A bench sander's table is split, and this is the half nearer the operator, which swings down for bevels. Measure from the top face, midway across and 175 mm in front of the whole table's back edge: x to the operator's left, y to the operator, z up, in mm.
- The fixed half ends at y 46 and must lie flush. It is 410 wide, but its corners outside x ±184 are cut back to y 22.
- Hinge axis: y 50, z -12. Two 7 mm shoulder screws enter from the sides into the fixed half's knuckles, whose outer faces are at x ±199.5. The knuckles reach forward to y 55.5 and up to z -5.5. Beside them, at x ±199 to ±204, the fixed half has lugs below z -22 that reach y 51.3.
- Swing: 45 degrees down, plus one degree.
- Two tilt quadrants fasten with M5 screws at x -164 and 172.5, y 147 and 168, against faces at z -18. Lock bolts in the housing's faces at x -172 and 154 hold the quadrants 144 mm from the hinge axis.
- The whole table is at least 380 deep; work presses with 100 N at the front edge.
- Wood dust must not lift the work.
- 20,000 a year.

A flat, stiff plate with hinge ears and screw bosses suits die casting, so I use A380 aluminium, powder coated. The deck is 3.5 mm thick with a 30 mm skirt, five ribs front to back and two across, all reaching 16 mm below the top. The die parts under the 3 mm edge bevel.

Ears 5 mm thick reach back past the seam, outside the knuckles, and are reamed to 7.1 mm for the shoulder screws. The skirt and inner corners are cut away round the hinge so that the table can swing down. With 100 N at the edge, 207 mm from the hinge, the ears share at most about 250 N, or 3.5 MPa in each bore.

Four bosses end at z -18 and are tapped M5, 11 mm deep. Slanting grooves 4 mm wide and 1 mm deep take the dust from under the work, and leave 2.5 mm of deck. A shallow field at the front takes a label.

The model, in FreeCAD:

```python
"""Front table."""

import math
import FreeCAD as App
import Part
from FreeCAD import Vector

TAP_DRILL = {4: 3.3, 5: 4.2, 6: 5}
PADS = [-172, 154]  # x of the faces that carry the lock bolts
SKIRT, DECK, BEVEL, RIB_DEPTH = 30, 3.5, 3, 16
TABLE_HALF, SEAM_Y, SEAM_GAP = 205, 46, 0.5
TABLE_SIDE = [(TABLE_HALF, 140, 600), (188, 235, 36), (0, 268, 700)]
HINGE_Y = 50
HINGE_DROP = 12
HINGE_BORE = 7.1
EAR_X = 200
FRONT_RIBS = ((-120, -60, 0, 60, 120), (110, 190))
GROOVE_PITCH, GROOVE_ANGLE, GROOVE_START = 20.3, 138, (-179, 126)
QUADRANT_T = 2.5
LOCK_NUT = 4
QUADRANT_X = [PADS[0] - LOCK_NUT - QUADRANT_T, PADS[1] + LOCK_NUT]
TAB_HOLES, TAB_X, TAB_DROP = (97, 118), 14.5, 18

X, Z = Vector(1, 0, 0), Vector(0, 0, 1)


def tan(angle):
    return math.tan(math.radians(angle))


def polar(radius, angle):
    return radius * math.cos(math.radians(angle)), radius * math.sin(math.radians(angle))


def outline(corners, z, inset):
    """The edges of a convex, anticlockwise polygon through (x, y, corner radius), moved in by the inset."""
    points = [Vector(x, y, z) for x, y, _ in corners]
    bends = []
    for i, (_, _, radius) in enumerate(corners):
        before = (points[i] - points[i - 1]).normalize()
        after = (points[(i + 1) % len(points)] - points[i]).normalize()
        reach = max(radius, inset)
        centre = points[i] + (after - before) * (reach / math.sin(before.getAngle(after)))
        r = reach - inset
        if r > 0:
            bends.append([
                centre + Vector(before.y, -before.x, 0) * r,
                centre + (before - after).normalize() * r,
                centre + Vector(after.y, -after.x, 0) * r,
            ])
        else:
            bends.append([centre])
    edges = []
    for bend, following in zip(bends, bends[1:] + bends[:1]):
        if len(bend) == 3:
            edges.append(Part.Arc(*bend).toShape())
        edges.append(Part.makeLine(bend[-1], following[0]))
    return edges


def drafted(corners, z, height, draft=0, inset=0):
    """The inset outline drawn up (or down) from z, narrowing by the draft."""
    near = outline(corners, z, inset)
    far = outline(corners, z + height, inset + abs(height) * tan(draft))
    faces = [Part.Face(Part.Wire(near)), Part.Face(Part.Wire(far))]
    for a, b in zip(near, far):
        a1, a2 = [v.Point for v in a.Vertexes]
        b1, b2 = [v.Point for v in b.Vertexes]
        if isinstance(a.Curve, Part.Circle):
            angle = math.degrees(a.LastParameter - a.FirstParameter)
            faces.append(Part.makeLine(a1, b1).revolve(a.Curve.Center, Z, angle))
        else:
            faces.append(Part.Face(Part.makePolygon([a1, a2, b2, b1, a1])))
    return Part.Solid(Part.Shell(faces))


def rectangle(x, y, width, depth):
    """The corners of a rectangle centred on (x, y)."""
    w, d = width / 2, depth / 2
    return [(x - w, y - d, 0), (x + w, y - d, 0), (x + w, y + d, 0), (x - w, y + d, 0)]


def prism(points, way):
    return Part.Face(Part.makePolygon(points + points[:1])).extrude(way)


def tapped(d, depth):
    """A tapped hole along +z, with the drill's run-out and point."""
    core = TAP_DRILL[d] / 2
    return Part.makeCylinder(d / 2, depth).multiFuse([
        Part.makeCylinder(core, depth + 2),
        Part.makeCone(core, 0, 0.6 * core, Vector(0, 0, depth + 2)),
    ])


def table_plan(start):
    """The table's outline from y = start to the front edge."""
    side = [(TABLE_HALF, start, 0)] + TABLE_SIDE
    return side + [(-x, y, r) for x, y, r in side[-2::-1]]


edge = SEAM_Y + SEAM_GAP
plan = table_plan(edge)
whole = table_plan(0)

# A deck with a bevelled edge and a skirt; the die parts under the bevel
table = (
    drafted(whole, -BEVEL, BEVEL, 45)
    .cut(Part.makeBox(500, 2 * edge, 20, Vector(-250, -edge, -10)))
    .fuse(drafted(plan, -BEVEL, BEVEL - SKIRT, 1))
    .cut(drafted(plan, -SKIRT, SKIRT - DECK, 1.3, inset=3.2))
)

# Ribs
xs, ys = FRONT_RIBS
rib_height = DECK - 1 - RIB_DEPTH
ribs = [drafted(rectangle(x, 0, 3.2, 600), 1 - DECK, rib_height, 2) for x in xs]
ribs += [drafted(rectangle(0, y, 600, 3.2), 1 - DECK, rib_height, 2) for y in ys]
ribs = ribs[0].multiFuse(ribs[1:]).common(drafted(plan, -SKIRT, SKIRT, inset=1.5))
table = table.fuse(ribs)

# Ears, and the reliefs that let the table swing down
ear = prism(
    [Vector(EAR_X, y, z) for y, z in [(27, -20), (62, -20), (62, 0), (38, 0), (26.7, -16)]],
    Vector(TABLE_HALF - EAR_X, 0, 0),
)
ear_section = [
    (EAR_X, 0), (EAR_X + 0.3, -20), (TABLE_HALF - 0.3, -20), (TABLE_HALF, -BEVEL), (TABLE_HALF - BEVEL, 0)
]
ear = ear.common(prism([Vector(x, 0, z) for x, z in ear_section], Vector(0, 70, 0)))
relief = prism(
    [Vector(-210, y, z) for y, z in [(40, -20), (62, -20), (82, -SKIRT), (82, -40), (40, -40)]],
    Vector(420, 0, 0),
)
hinge_relief = Part.makeBox(2 * EAR_X, 12, 20, Vector(-EAR_X, 41, -HINGE_DROP - 20))
table = table.cut(relief).cut(hinge_relief)
for x in (5 - EAR_X, EAR_X - 5):
    table = table.cut(drafted(rectangle(x, 47, 12, 14), -SKIRT, SKIRT - DECK, 1))
table = table.fuse(ear).fuse(ear.mirror(Vector(), X))

# Tapped bosses for the tab screws
tab_screws = [(x + TAB_X, HINGE_Y + y) for x in QUADRANT_X for y in TAB_HOLES]
boss_height = TAB_DROP + 1 - DECK
for x, y in tab_screws:
    boss = Part.makeCone(5, 5 - boss_height * tan(2), boss_height, Vector(x, y, 1 - DECK), Vector(0, 0, -1))
    table = table.fuse(boss)
for x, y in tab_screws:
    table = table.cut(tapped(5, 11).translated(Vector(x, y, -TAB_DROP)))

# Dust grooves round a sunk field
field = (
    drafted(whole, -1, 2, inset=17)
    .cut(Part.makeBox(500, 2 * GROOVE_START[1], 10, Vector(-250, -GROOVE_START[1], -5)))
    .cut(Part.makeBox(186, 118, 10, Vector(-93, 182, -5)))
)
way = Vector(*polar(300, GROOVE_ANGLE), 0)
along = Vector(*polar(2, GROOVE_ANGLE), 0)
across = Vector(*polar(2, GROOVE_ANGLE + 90), 0)
grooves = []
for k in range(24):
    start = Vector(GROOVE_START[0] + k * GROOVE_PITCH, GROOVE_START[1], 0)
    for line in Part.makeLine(start - way, start + way).common(field).Edges:
        if line.Length > 8:
            middle = line.CenterOfMass
            half = way * (line.Length / 600)
            p, q = middle - half, middle + half
            slot = Part.Wire([
                Part.Arc(q - across, q + along, q + across).toShape(),
                Part.makeLine(q + across, p + across),
                Part.Arc(p + across, p - along, p - across).toShape(),
                Part.makeLine(p - across, q - across),
            ])
            grooves.append(Part.Face(slot).extrude(Vector(0, 0, -1)))
sunk = drafted(whole, -1, 1, inset=15).common(Part.makeBox(170, 111, 10, Vector(-85, 189, -5)))
table = table.cut(grooves).cut(sunk)

# Hinge bores
bore = Part.makeCylinder(HINGE_BORE / 2, 20, Vector(EAR_X - 1, HINGE_Y, -HINGE_DROP), X)
table = table.cut(bore).cut(bore.mirror(Vector(), X))

result = table.removeSplitter()
Part.show(result)
```
